Job: keep a drone arm's outer end from collapsing where the motor mount is bolted through it in two directions.

The arm is an aluminium tube, 17.6 mm square inside. Take the motor's axis as zero, along the tube; the open end is at +50.5 mm. Two M3 bolts pass vertically at ±30 mm and two horizontally at ±41.5 mm, all on the tube's centre lines, through 3.3 mm holes. Each is tightened to 0.6 N m, about 1,000 N of clamp.

The part goes in from the open end and is glued with epoxy. Full thrust is 60 N and motor torque 1.3 N m, with constant vibration. It should be light, since it sits at the far end of the arm. Damp, 0 to 40 °C. 16,000 a year, four to a craft.

Four bolts in two directions would need four loose spacers, each to be held in line inside a closed tube. One moulded ladder in PA6-GF30 places them all at once.

Its backbone is a flat web, 1.6 mm thick and 17.3 mm wide, with 0.3 mm left for epoxy. Vertical sleeves stand on it at ±30 mm, 6.5 mm across and tapering to 6.2 mm, with bores that open from 3.6 to 3.9 mm for draft. At ±41.5 mm, round bosses 6 mm across lie in the web and run its full width for the horizontal bolts. Their bores need cores from the side, and a core would drag along a straight one. So they open by half a degree, from 3.6 mm in the middle to 3.75 mm at both ends, for two cores that meet in the middle. That costs each end 1 mm² of face, which the web's edge beside it makes up.

Both kinds end in about 18 mm² of face, so 1,000 N presses with 55 MPa. That is the highest load in the part, and the reason for the glass filling. A slot in the middle of the web saves mass. The ladder is 93 mm long and ends 4 mm inside the tube.

The model, in FreeCAD:

```python
"""Tip insert."""

import math
import FreeCAD as App
import Part
from FreeCAD import Vector

TUBE = 20
TUBE_WALL = 1.2
M3_CLEAR = 3.3
DRAFT = 1  # degrees, on the upright sleeves and their bores
CORE_DRAFT = 0.5  # degrees, on the cross bores, whose two side cores meet in the middle
CROSS_BOLT, UPRIGHT_BOLT = 41.5, 30
INSERT_W, INSERT_WEB = TUBE - 2 * TUBE_WALL - 0.3, 1.6  # anti-crush inserts, with room for the epoxy that beds them
TIP_SLEEVE = 6.5
INSERT_PLAY = 0.3
INSERT_FILLET = 0.8

half = CROSS_BOLT
sleeve = TIP_SLEEVE
bore = M3_CLEAR + INSERT_PLAY
upright = UPRIGHT_BOLT
lean = INSERT_W / 2 * math.tan(math.radians(DRAFT))
core_lean = INSERT_W / 2 * math.tan(math.radians(CORE_DRAFT))

# web with chamfered corners
x, y, z = half + INSERT_FILLET + 1 + sleeve / 2, INSERT_W / 2, -INSERT_WEB / 2
corners = [(x, y - 1), (x - 1, y), (1 - x, y), (-x, y - 1),
           (-x, 1 - y), (1 - x, -y), (x - 1, -y), (x, 1 - y)]
points = [Vector(px, py, z) for px, py in corners]
outline = Part.makePolygon(points + points[:1])
web = Part.Face(outline).extrude(Vector(0, 0, INSERT_WEB))

# slot between the upright sleeves
r = (INSERT_W - 6) / 2
end = (2 * upright - sleeve - 6) / 2 - r
slot = Part.Wire([
    Part.LineSegment(Vector(-end, -r, z), Vector(end, -r, z)).toShape(),
    Part.Arc(Vector(end, -r, z), Vector(end + r, 0, z), Vector(end, r, z)).toShape(),
    Part.LineSegment(Vector(end, r, z), Vector(-end, r, z)).toShape(),
    Part.Arc(Vector(-end, r, z), Vector(-end - r, 0, z), Vector(-end, -r, z)).toShape(),
])
web = web.cut(Part.Face(slot).extrude(Vector(0, 0, INSERT_WEB)))

# upright sleeves, cross bosses and their bores
bodies, bores = [], []
for side in (1, -1):
    for way in (1, -1):
        pos, axis = Vector(side * upright, 0, 0), Vector(0, 0, way)
        bodies.append(Part.makeCone(sleeve / 2, sleeve / 2 - lean, INSERT_W / 2, pos, axis))
        bores.append(Part.makeCone(bore / 2, bore / 2 + lean, INSERT_W / 2, pos, axis))
        bores.append(Part.makeCone(bore / 2, bore / 2 + core_lean, INSERT_W / 2,
                                   Vector(side * half, 0, 0), Vector(0, way, 0)))
    bodies.append(Part.makeCylinder(sleeve / 2 - 0.25, INSERT_W,
                                    Vector(side * half, -INSERT_W / 2, 0), Vector(0, 1, 0)))
ladder = web.fuse(bodies).removeSplitter()


def at_web(edge):
    """Whether a sleeve or boss meets the web at this edge."""
    c = edge.CenterOfMass
    return (abs(abs(c.z) - INSERT_WEB / 2) < 1e-3 and abs(c.y) < 1e-3
            and any(abs(abs(c.x) - bolt) < sleeve / 2 for bolt in (upright, half)))


ladder = ladder.makeFillet(INSERT_FILLET, [e for e in ladder.Edges if at_web(e)])

result = ladder.cut(bores).removeSplitter()
Part.show(result)
```
